A 14 kg battery slides into its bay by hand and has to stop at the same place each time while its plug finds a socket. Design the piece that stops it and holds that socket.

It stands on a 3 mm aluminium floor. Datum: floor level, the pack's centre line, and the plane 10 mm short of the pack's end face.

- Two rubber buffers, 20 mm across and 10 mm thick, with M5 studs, meet the pack 55 mm either side and 21 mm up.
- The socket's body, 66 wide and 30 high, is centred 46 mm up. It must float 1.5 mm each way; its M4 screws sit 44 mm either side.
- Other equipment starts 53 mm behind the plane, and the deck is 91 mm above the floor.

Assume the pack arrives at 0.3 m/s and the buffers give 2 mm. 200 a year.

Stopping 14 kg from 0.3 m/s within 2 mm gives a peak of about 14 × 0.3² / 0.002 = 630 N, 21 mm above the floor. A flat upright plate would put that moment into a single weld line on thin sheet. I fold a channel from 5 mm 5052 instead. Its two cheeks reach 47 mm back, brace the face and spread the load over the floor, to which the foot is stitch welded.

The face is 170 mm wide and 74 mm high, enough to surround socket and buffers. Five millimetres gives the M5 studs six turns of thread, so no nuts are needed behind.

The window is 69 x 33 mm, the socket's body plus 1.5 mm on every side, so the socket can follow the plug. The buffers' threads lie low and outside the socket, where they take the blow and the plug doesn't. The inside bend radius is 8 mm.

CAD program (CadQuery, mm):

```python
"""Battery stop."""

import cadquery as cq


def both(*points):
    """The points and their images across the centre line x = 0."""
    return [(side * x, y) for side in (1, -1) for x, y in points]


SKIN = 3
UPPER_Z = 198.5
FLOOR_TOP = UPPER_Z + SKIN
BATTERY = (380, 290, 82)
SOLE = (426, 24, 5)
BATTERY_Z = FLOOR_TOP + SOLE[2]
BATTERY_MIDDLE = BATTERY_Z + BATTERY[2] / 2
STOP_W, STOP_H, STOP_CHEEK, STOP_T, STOP_R = 170, 74, 47, 5, 8  # the channel that stops the pack
PACK_BUFFERS = both((55, -25))
SOCKET_BODY = (66, 30, 26)
SOCKET_FLOAT = 1.5
BATTERY_SOCKET_SCREW = 44
SOCKET_WINDOW = [side + 2 * SOCKET_FLOAT for side in SOCKET_BODY[:2]]

STOP_FACE = cq.Plane(origin=(0, 0, BATTERY_MIDDLE - FLOOR_TOP), xDir=(0, 1, 0), normal=(1, 0, 0))
STOP_THREADS = {4: both((BATTERY_SOCKET_SCREW, 0)), 5: PACK_BUFFERS}


def block(length, width, radius):
    """A block from the ends of the cheeks toward the pack, its two front corners rounded."""
    return (
        cq.Workplane("XY", origin=(-STOP_CHEEK, 0, 0))
        .box(length, width, STOP_H, centered=(False, True, False))
        .edges("|Z and >X")
        .fillet(radius)
    )


def make_battery_stop():
    """A channel that stands on the upper floor; its face lies at x = 0, toward the pack."""
    stop = block(STOP_CHEEK, STOP_W, STOP_R + STOP_T).cut(
        block(STOP_CHEEK - STOP_T, STOP_W - 2 * STOP_T, STOP_R)
    )
    window = cq.Workplane(STOP_FACE).rect(*SOCKET_WINDOW).extrude(-STOP_T).edges("|X").fillet(3)
    stop = stop.cut(window)
    for size, places in STOP_THREADS.items():
        stop = stop.cut(cq.Workplane(STOP_FACE).pushPoints(places).circle(size / 2).extrude(-STOP_T))
    return stop


result = make_battery_stop()
```
